Gloved, oily hands work four lever valves on a lifting arm's handle. Your part is the front of the small box that holds them.

The box is 80 wide, 176 tall and 58 deep, with four M4 nuts at 27 to each side and 76 above and below its middle. The stay that carries it, 8 mm thick, is welded to the outside of its left wall: it runs upward from 10.5 above the middle, and its front edge lies 1 mm behind the box's front. The valves have M12 necks that clamp through the front, on the centre line at 18.5 and 55.5 above and below the middle. A vacuum gauge must be read beside the top lever, on the left. It doesn't fit in the box: its threaded case is 48 in diameter and 32 deep, with a 58 mm bezel in front and a 54 mm ring nut behind. Four stick-on labels, 18 x 14, go beside the levers.

120 a year.

One flat plate can close the box and hold the gauge too. It covers the box's 80 x 176 front and grows an ear to the left, level with the top lever. The gauge's centre is 76 from the middle line, so its ring nut passes 9 mm outside the box's wall, which leaves 1 mm to the 8 mm stay. The ear has a radius of 32: 3 mm show round the bezel, and nearly 8 mm of metal remain round the 48.5 mm hole. A neck 48 high joins it to the plate.

The valves get 12.1 mm holes and the lid screws 4.5 mm holes. The labels fit on the flat strip between the valves and the left edge.

I choose 2 mm stainless steel. Gloves and oil would wear paint off here, and bare stainless needs none. The laser cuts outline and holes in one go, and tumbling takes the sharp edges off.

The part in CadQuery (millimetres):

```python
"""Right panel."""

import cadquery as cq

CLEAR = {3: 3.4, 4: 4.5, 5: 5.5, 6: 6.6, 8: 9, 10: 11, 12: 13.5, 16: 17.5}
GLAND_PLAY = 0.5  # round a fitting in its wall
PANEL_LID_T = 2
LEVER_ROWS, LEVER_HOLE, GAUGE_AT, GAUGE_D, EAR_R = (55.5, 18.5, -18.5, -55.5), 12.1, (-76, 55.5), 48, 32
LID_SCREW_IN = 12
BUTTON_BOX, BUTTON_BOX_SCREWS = (80, 176, 58), (-27, 27)


def lid_screws(size, columns):
    return [(x, side * (size[1] / 2 - LID_SCREW_IN)) for side in (-1, 1) for x in columns]


def lid(size, columns, thickness):
    return (
        cq.Workplane("XY")
        .box(size[0], size[1], thickness, centered=(True, True, False))
        .edges("|Z")
        .fillet(3)
        .faces(">Z")
        .workplane(origin=(0, 0, 0))
        .pushPoints(lid_screws(size, columns))
        .hole(CLEAR[4])
    )


def make_left_panel():
    return (
        lid(BUTTON_BOX, BUTTON_BOX_SCREWS, PANEL_LID_T)
        .faces(">Z")
        .workplane(origin=(0, 0, 0))
        .pushPoints([(0, y) for y in LEVER_ROWS])
        .hole(LEVER_HOLE)
    )


gauge = cq.Workplane("XY", origin=(GAUGE_AT[0], GAUGE_AT[1], 0))
ear = (
    gauge.circle(EAR_R)
    .extrude(PANEL_LID_T)
    .union(
        gauge.box(
            -GAUGE_AT[0] - BUTTON_BOX[0] / 2,
            1.5 * EAR_R,
            PANEL_LID_T,
            centered=(False, True, False),
        )
    )
    .cut(gauge.circle((GAUGE_D + GLAND_PLAY) / 2).extrude(PANEL_LID_T))
)

result = make_left_panel().union(ear)
```
